Electricians connect the outgoing wires of a 60 A, 480 V switch at three terminals, one per phase. We need the terminal body.

- Wire: one per terminal, 14 to 2 AWG (about 1.6 to 7.4 mm across), laid in level and clamped with a tool from above.
- It sits on a flat copper strap 18 mm wide, over an M5 thread in the moulded base. From that thread the strap runs 21.5 mm toward the wire.
- Toward the fuse, nothing may pass 7.9 mm from the thread, where the fuse's end stop begins.
- Ribs 18.3 mm apart rise 5.5 mm above the strap on both sides and can take the clamping torque.
- Phases are 57 mm apart; keep at least 25.4 mm of air between terminals.
- 60 A at no more than 2.5 A/mm². Indoors, dry.
- Yearly need: 4,500.

An L-shaped section does both jobs: a 4 mm tang to fasten the lug and a barrel 21 mm high to hold the wire. Extruded in 6061-T6, it only has to be sawn into 18 mm slices, drilled, tapped and tinned.

The width of 18 mm leaves 0.15 mm to each rib, so the ribs take the torque of the wire screw. It also leaves 57 - 18 = 39 mm of air between phases.

The wire bore is 8.5 mm, for 2 AWG at about 7.4 mm. Its floor is 4.25 mm thick and unbroken, because the M8 hole for the wire screw comes from above and ends in the bore. Above the bore remain about 8 mm of thread.

The barrel starts 6.5 mm from the M5 screw, which leaves room for an 11 mm spring washer and a driver from above. Across that screw's hole the tang carries 60 / (12.5 x 4) = 1.2 A/mm².

The model, in build123d:

```python
"""Lug. A slice of extrusion. One screw from above clamps its tang and the strap on an insert; the wire lies on a whole floor"""

from build123d import *

M5_HOLE = 5.5
LENGTH = 430
STRAP_W = 18
TANG_END = -7
TANG_T = 4
BARREL_X = 14
BARREL_L = 15
LUG_H = 21
WIRE_D, WIRE_H = 8.5, 8.5  # 14 to 2 AWG


def holes(d, places, plane=Plane.XY, depth=LENGTH):
    """Round holes that reach both ways from a plane."""
    with Locations(plane), Locations(*places):
        Cylinder(d / 2, 2 * depth, mode=Mode.SUBTRACT)


def lug_section():
    near, far = BARREL_X - BARREL_L / 2, BARREL_X + BARREL_L / 2
    return [(TANG_END, 0), (far, 0), (far, LUG_H), (near, LUG_H), (near, TANG_T), (TANG_END, TANG_T)]


with BuildPart() as lug:
    with BuildSketch(Plane.XZ):
        Polygon(*lug_section(), align=None)
    extrude(amount=STRAP_W / 2, both=True)
    holes(WIRE_D, [(0, WIRE_H)], Plane.YZ)
    holes(8, [(BARREL_X, 0)], Plane.XY.offset(LUG_H), LUG_H - WIRE_H)
    holes(M5_HOLE, [(0, 0)])

result = lug.part
```
